Cover film runs round a roller on a sprung arm, which keeps it taut and shows when the roll is empty. Design the arm; 200 a year.

Measure from its pivot, an 8 mm shoulder screw in an upright plate, with a 698 bearing (19 mm outside, 6 mm wide). Only 0.5 mm parts arm and plate. The roller's axle, threaded M5, stands on the front face 100 mm out. The arm runs at 19 degrees above level, and swings 8 up and 11 down. A 3 mm pin, 30 mm out, limits this in a slot in the plate.

The spring hooks into a bought M3 eye 75 mm out, 15 mm above the centreline and 4 mm from its seat. A proximity switch in the plate, 30 mm right of the pivot and 5 mm below it, must be half covered once the arm has dropped 7 degrees. Two strands of film pull with at most 4.5 N each.

With 0.5 mm behind the arm, nothing may stand out there except the stop pin. So the arm is a flat plate, and the axle's M5 screw is countersunk into its back.

The bearing sets the thickness: 6 mm, the bearing's own width. Round it the arm widens to 26 mm, which leaves 3.5 mm of wall outside the 19 mm seat.

Elsewhere the arm is 22 mm wide. Its lower edge then lies 11 mm below the centreline and reaches the middle of the switch after about 7 degrees of drop. The upper edge, 11 mm above, has the M3 thread that puts the spring's eye at 15 mm.

Strength isn't the limit. If the stop pin took the whole pull, 9 N x 70 mm = 0.63 N m would give 630 / 483 = 1.3 MPa at its hole.

It is milled from 6061 and anodised black. Outline, bearing seat and pin hole are cut in one set-up, so the stops and the switch point agree with the pivot.

CAD program (CadQuery, mm):

```python
"""Film arm, lying on its back: x runs from the pivot to the roller, y toward the spring's eye, z to the front."""

import cadquery as cq

PITCH = {3: 0.5, 4: 0.7, 5: 0.8, 6: 1, 8: 1.25}
CLEAR = {3: 3.4, 4: 4.5, 5: 5.5, 6: 6.6, 8: 9}
BEARING = {"685": (5, 6.9, 11, 5), "688": (8, 10.6, 16, 5), "698": (8, 11.5, 19, 6), "6900": (10, 13.8, 22, 6),
           "6001": (12, 17.1, 28, 8), "6803": (17, 19.9, 26, 5)}  # bore, inner ring, outside, width
SEAT = 0.008
PRESS = 0.02
LEAD_IN = 0.4
DRILL_POINT = 0.3
FILM_ARM_L = 100
FILM_EYE_X = 75
SWING_W = 22
SWING_T = 6
STOP_PIN_R = 30


def tap_blind(plane, origin, m, depth):
    """A tapped hole's tool, running along -y of the plane from the origin."""
    pitch = PITCH[m]
    core, drilled = (m - pitch) / 2, depth + 3 * pitch
    return (
        cq.Workplane(plane, origin=origin)
        .polyline([(0, 0), (m / 2, 0), (m / 2, -depth), (core, -depth), (core, -drilled),
                   (0, -drilled - 2 * DRILL_POINT * core)])
        .close()
        .revolve(360, (0, 0), (0, 1))
    )


def swing_arm(length):
    """An arm on a 698 bearing, with a stop pin and a roller's axle."""
    half = SWING_W / 2
    body = (
        cq.Workplane("XY")
        .moveTo(0, -half)
        .lineTo(length, -half)
        .threePointArc((length + half, 0), (length, half))
        .lineTo(0, half)
        .close()
        .extrude(SWING_T)
        .union(cq.Workplane("XY").circle(13).extrude(SWING_T))
        .edges("|Z").edges("<X").fillet(12)
    )

    # Bored or reamed, with a lead-in.
    seat = BEARING["698"][2] - SEAT
    body = body.faces(">Z").workplane(origin=(0, 0, 0)).cskHole(seat, seat + 2 * LEAD_IN, 90)

    body = body.faces(">Z").workplane(origin=(STOP_PIN_R, 0, 0)).hole(3 - PRESS)

    # For ISO 10642 heads.
    return body.faces("<Z").workplane(origin=(length, 0, 0)).cskHole(CLEAR[5], 2 * 1.12 * 5, 90)


arm = swing_arm(FILM_ARM_L).cut(tap_blind("XY", (FILM_EYE_X, SWING_W / 2, SWING_T / 2), 3, 7))

result = arm
```
